Two fans push and pull air lengthwise through a transformer's radiators. They use the same impeller; one runs backward.

Datum: the motor's flange face, where the shaft's shoulder lies. Distances run along the shaft, away from the motor.

- Shaft: 28 mm, 60 mm long, key 8 mm wide and 45 long, standing 3 mm proud, M10 thread in its end.
- Retention: an M10 screw with a washer 45 mm across and 5 thick.
- Motor support: a cross of 8 mm plate from 0 to 8 mm, with a 110 mm opening round the shaft. The motor's spigot narrows the opening to 94 mm from 0 to 3.5 mm. The heads of four M8 screws, on a 130 mm circle, stand on the plate up to 13.3 mm.
- Drum: 864 mm inside. A wire guard begins at 108 mm.
- Motor: 750 W at 720 rpm; 9.9 N·m, 18 at peak.
- Outdoors, −25 to +40 °C.
- 120 a year.

Running both ways rules out cambered blades. I use four flat-sectioned ones, 8 mm thick, twisted from 40° at the root to 17° at the tip, because the tip moves fastest. Their chord grows from 80 to 190 mm. They sweep 846 mm and leave 9 mm to the drum.

The hub is 130 mm across and 60 long. A 60 mm nose carries it on through the support's opening to the shaft's shoulder, so the whole shaft is gripped. The bore is 61 mm long against 60 of shaft; the washer therefore clamps the hub, not the shaft's end. It lies in a 56 mm recess. The blades clear the support by 6 mm, and the hub clears the heads of its screws by 4.7 mm.

At peak torque the key presses with 18 / 0.014 = 1290 N, under 10 MPa on its side.

Twisted blades and hub in one piece call for casting. A356 is light and stands weather; at 120 a year a reusable resin pattern in sand avoids a metal die. Seen along the shaft the blades don't overlap, so the pattern draws. Bore and keyway are machined. Each impeller is then balanced to G 6.3 by grinding its heavy blades at the tip: 0.5 mm too much thickness on one blade would shake the fan with about 100 N.

CAD program (build123d, mm):

```python
"""Impeller. Cast hub and twisted blades; its nose reaches through the motor support (the spider) to the shaft's shoulder. One fan blows into the radiators and the other, run backward, draws from them.
Here z = 0 is the hub's free end, 78 mm from the motor's flange face, and z runs toward the motor. SPIDER_AT, IMPELLER_AT and FAN_FACE_AT count toward the motor from the guard's near face."""

from build123d import *

SPIDER_AT, SPIDER_T, IMPELLER_AT, IMPELLER_D, HUB_L, BLADES = 100, 8, 30, 850, 60, 4
FAN_SHAFT_D = 28
FAN_SHAFT_L, FAN_FACE_AT = 60, SPIDER_AT + SPIDER_T  # IEC 60072: the shaft's shoulder lies in the plane of the flange's face
KEY, KEYWAY_DEPTH, HUB_D = (8, 3, 45), 3.3, 130  # parallel key DIN 6885: wide, proud of the shaft and long
HUB_NOSE_D, HUB_RECESS_D, HUB_GRIP = 60, 56, FAN_SHAFT_L + 1
RIGHT = (1, 0, 0)
BACK = (0, 1, 0)
CUT = Mode.SUBTRACT


def both(half):
    return (-half, half)


def block(x, y, z, mode=Mode.ADD):
    with Locations(tuple(sum(span) / 2 for span in (x, y, z))):
        Box(*(abs(span[1] - span[0]) for span in (x, y, z)), mode=mode)


def boss(d, span, at=((0, 0),), axis="z", mode=Mode.ADD):
    """Cylinders over a span of the axis; at gives the two other coordinates in the order x, y, z."""
    k = "xyz".index(axis)
    with Locations(*[(*p[:k], sum(span) / 2, *p[k:]) for p in at]):
        Cylinder(d / 2, abs(span[1] - span[0]), rotation=((0, 90, 0), (90, 0, 0), (0, 0, 0))[k], mode=mode)


def bore(d, span, at=((0, 0),), axis="z"):
    boss(d, span, at, axis, CUT)


nose = FAN_FACE_AT - IMPELLER_AT
stations = [(45, 80, 40), (180, 150, 27), (IMPELLER_D / 2 - 12, 190, 17)]  # radius, chord, pitch angle
with BuildPart() as blade:
    for r, chord, angle in stations:
        with BuildSketch(Plane((r, 0, HUB_L / 2 - 4 * (r > 45)), x_dir=BACK, z_dir=RIGHT)):
            Rectangle(chord, 8, rotation=angle)
    loft(ruled=True)
with BuildPart() as part:
    boss(HUB_D, (0, HUB_L))
    with PolarLocations(0, BLADES):
        add(blade.part)
    boss(HUB_NOSE_D, (HUB_L, nose))
    bore(HUB_RECESS_D, (0, nose - HUB_GRIP))
    bore(FAN_SHAFT_D, (0, nose))
    block((0, FAN_SHAFT_D / 2 + KEYWAY_DEPTH), both(KEY[0] / 2), (0, nose), CUT)

result = part.part
```
